A yaw rig over an indoor towing tank has its motor inside a square steel column. This box covers the column's hatch and carries the rig's connectors. Two are needed a year.

Datum: hatch centre, on the column's outer face.
- Hatch 60 wide × 82 high. The wall is flat for 92 mm of width, then rounds off.
- M4 threads in the wall at ±41 across, ±43 up. A 2 mm gasket, cut to the box's rim, is squeezed to 1.6.
- Motor leads loop out to about 45 mm from the wall.
- Upward: two sockets, M20 × 1.5, 25 mm hexagon. Left side: two, M16 × 1.5, 18 mm hexagon. Downward: two more of these, with 15 mm plugs.
- Outward: a stop button, 22 mm thread, 38 mm head, 16 mm deep from its panel's outer face.
- Blocks 20 mm thick stand on the wall from 55 mm below the datum.
- Splash water; the button is struck by hand.

The lead loops set the depth: 50 mm outside with a 5 mm front leaves 45 mm, plus the gasket. Milling from one aluminium block suits two a year, and gives a flat rim with no seams to seal. Paint protects it from splashes.

The box is 96 × 100 mm. Its 5 mm walls give the sockets' 1.5 mm pitch about three turns. Four corner posts, 14 mm square, take long M4 screws right through, outside the pocket, so their holes don't open into it.

The lower sockets sit 33 mm out from the rim, where their plugs pass in front of the 20 mm blocks. The upper and side ones sit at 23 mm.

One compromise remains. The wall's flat ends 46 mm from the centre and the pocket reaches 43, so each side of the gasket has only 3 mm of flat seat.

CAD program (OpenSCAD, mm):

```openscad
// Connector box.
//
// Seen from the front, x runs to the right and y up; z runs out from the column.
// The origin is in the plane of the rim, 1.6 mm (the squeezed gasket) out from the datum.

$fn = 96;
eps = 0.01;

function corners(x, y) = [[x, y], [-x, y], [-x, -y], [x, -y]];

CLEAR_4 = 4.5;
BOX = [96, 100, 50];
BOX_WALL = 5;
BOX_POST = 14;
BOX_R = 6.5;
BOX_CHAMFER = 1;
BOX_SPOTS = corners(BOX[0] / 2 - BOX_POST / 2, BOX[1] / 2 - BOX_POST / 2);
// mounting threads of the sockets and the stop button
M23 = 20;
M12_SOCKET = 16;
BUTTON = 22;
// on top: across, out from the column
POWER_SOCKET = [-17, 23];
SIGNAL_SOCKET = [17, 23];
VEHICLE_SOCKETS = [[-16, 23], [14, 23]];
LEAD_SOCKETS = [[-12, 33], [14, 33]];
BUTTON_SPOT = [27, 8];

// Goes down from the face at z = 0.
module hole(d, depth) {
    translate([0, 0, -depth])
        cylinder(d = d, h = depth + eps);
}

module plate(width, height, corner) {
    offset(r = corner)
        square([width - 2 * corner, height - 2 * corner], center = true);
}

module box_pocket() {
    plate(BOX[0] - 2 * BOX_WALL, BOX[1] - 2 * BOX_POST, BOX_R);
    plate(BOX[0] - 2 * BOX_POST, BOX[1] - 2 * BOX_WALL, BOX_R);
}

module box_body() {
    hull() {
        linear_extrude(BOX[2] - BOX_CHAMFER)
            plate(BOX[0], BOX[1], BOX_WALL);
        linear_extrude(BOX[2])
            plate(BOX[0] - 2 * BOX_CHAMFER, BOX[1] - 2 * BOX_CHAMFER, BOX_WALL - BOX_CHAMFER);
    }
}

difference() {
    box_body();

    translate([0, 0, -eps])
        linear_extrude(BOX[2] - BOX_WALL + eps)
            box_pocket();

    for (p = BOX_SPOTS)
        translate([p[0], p[1], -eps])
            cylinder(d = CLEAR_4, h = BOX[2] + 2 * eps);

    // top
    for (p = [POWER_SOCKET, SIGNAL_SOCKET])
        translate([p[0], BOX[1] / 2, p[1]])
            rotate([-90, 0, 0])
                hole(M23, BOX_WALL + 1);

    // side
    for (p = VEHICLE_SOCKETS)
        translate([-BOX[0] / 2, p[0], p[1]])
            rotate([0, -90, 0])
                hole(M12_SOCKET, BOX_WALL + 1);

    // bottom
    for (p = LEAD_SOCKETS)
        translate([p[0], -BOX[1] / 2, p[1]])
            rotate([90, 0, 0])
                hole(M12_SOCKET, BOX_WALL + 1);

    // front
    translate([BUTTON_SPOT[0], BUTTON_SPOT[1], BOX[2]])
        hole(BUTTON, BOX_WALL + 1);
}
```
